Now and then a loaded pallet of 1,000 kg is set down on the truck's deck, which is powder-coated steel. Four supports, 5 high, already lie there, the outermost reaching out to 343 from the deck's middle line. The pallet reaches out to 550 and needs one more support on each side, beyond those. Please design it.

Threads for lifting handles lie 560 from the middle line, at 230 behind and 410 in front of the deck's centre, and must stay free. Count on a sixth of the load for each support. Some hydraulic oil may drip on it. It must not be torn off when a pallet is dragged a little. 300 a year.

The height is settled: 5 mm, or the pallet would rest on some supports only. I make it a strip, 24 wide and 320 long. A sixth of 9.81 kN on 320 x 24 mm is 0.21 MPa, which is light for solid rubber.

Rubber spares the deck's coating, and NBR withstands oil. The strip is die-cut from 5 mm sheet; the outline is so simple that a steel-rule die pays at a few hundred a year.

It is glued over its whole underside, so the deck needs no holes and no screw head can mark a pallet. The corners are rounded by 6, because a sharp corner is where a dragged pallet would start to peel it.

The part in FreeCAD (millimetres):

```python
"""Short strip. x is measured from the deck's centre, forward; y = 0 is the strip's own middle line, which lies 440 from the deck's, on either side. The glued underside is at z = 0."""

import FreeCAD as App
import Part
from FreeCAD import Vector

STRIP_T, STRIP_W, STRIP_R = 5, 24, 6
SHORT_STRIP = (-130, 190)

ends = SHORT_STRIP

strip = Part.makeBox(ends[1] - ends[0], STRIP_W, STRIP_T, Vector(ends[0], -STRIP_W / 2, 0))
corners = [e for e in strip.Edges if e.BoundBox.ZLength > STRIP_T / 2]
strip = strip.makeFillet(STRIP_R, corners)

result = strip
Part.show(result)
```
